A controller in a cabinet door has two red rectangular push keys, 6,000 a year in all, worked by a finger through the front panel. Heights count from the circuit board. A steel snap dome, 8.4 mm across and 0.55 high, lies on the board at the key's centre and clicks at 2.8 N; the key must follow it down, about half a millimetre, and come back by itself. The panel's guide opening is 15.3 x 14.3 mm; its wall, about 1.5 mm thick, ends 2.2 above the board, and the panel's face is at 9. The key should stand a little proud of the face, be easy to feel, and stay in place without fasteners. Splashes reach the front.

Return, retention and a soft touch can all come from one piece of silicone, compression moulded in red.

The key's body is 15 x 14 mm, 0.15 clear of the guide on each side, and its top stands at 10.5, 1.5 above the face. Round its foot a web 0.4 mm thick and 1 mm wide joins it to a rim. The rim is 2.7 high where the guide leaves 2.2, so the panel clamps it onto the board by half a millimetre and no fastener is needed. The web lies 1 mm above the board, which leaves room for the travel.

The body is hollow, with 1.8 mm walls, and its room of 11.4 x 10.4 clears the dome. A stem 6 mm across hangs from the top and ends in a 2.5 mm tip that rests on the dome's centre, so the press collapses the dome from the middle.

Without a vent, the clamped rim would shut in about 0.8 cm3 of air, and a press of half a millimetre would take 0.12 cm3 of that away: the pressure would rise by some 18 kPa, which on 240 mm2 would add about 4 N to the dome's 2.8 N and smother the click. So a groove 1.5 mm wide and 0.8 deep crosses the rim's underside in the middle of one long side, and about 0.3 of its depth stays open under the half-millimetre squeeze. It lets the air out behind the panel, while the rim's top still seals against the guide and keeps splashes out.

CAD program (build123d, mm):

```python
"""Square key."""

from math import copysign
from build123d import *

DRAFT = 0.5
FACE = 9
KEY = 15
SQUARE = (15, 14)
KEY_RIM = 2.2
DOME = (8.4, 0.55)
ON = (Align.CENTER, Align.CENTER, Align.MIN)
CUT = Mode.SUBTRACT


def grown(size, by):
    return [side + 2 * by for side in size]


def drafted(amount, angle=DRAFT, mode=Mode.ADD):
    """Extrudes the sketch along z, and drafts its sides from the sketch's plane."""
    prisms = extrude(amount=amount, dir=(0, 0, 1), mode=Mode.PRIVATE)
    box = prisms.bounding_box()
    neutral = Plane.XY.offset(box.min.Z if amount > 0 else box.max.Z)
    add([prism.draft(prism.faces().filter_by(Axis.Z, reverse=True), neutral, copysign(angle, amount)) for prism in prisms.solids()], mode=mode)


def key_outline(square, by=0):
    with BuildSketch() as outline:
        RectangleRounded(*grown(SQUARE, by), max(1.5 + by, 1)) if square else Circle(KEY / 2 + by)
    return outline.sketch


square = True

with BuildPart() as key:
    with BuildSketch():
        add(key_outline(square, 2.2))
        add(key_outline(square, 1), mode=CUT)
    extrude(amount=KEY_RIM + 0.5)
    with BuildSketch(Plane.XY.offset(1)):
        add(key_outline(square, 1))
    extrude(amount=0.4)
    with BuildSketch(Plane.XY.offset(1)):
        add(key_outline(square))
    drafted(FACE + 0.5)
    with BuildSketch():
        add(key_outline(square, -1.8))
    drafted(FACE - 2, 1, mode=CUT)
    with BuildSketch(Plane.XY.offset(FACE - 2)):
        Circle(3)
    drafted(DOME[1] + 2.6 - FACE, 1)
    with Locations((0, 0, DOME[1])):
        Cylinder(1.25, 0.6, align=ON)
    with Locations((0, -SQUARE[1] / 2 - 1.6)):  # air groove under the rim, deeper than the rim's squeeze
        Box(1.5, 2, 0.8, align=ON, mode=CUT)

result = key.part
```
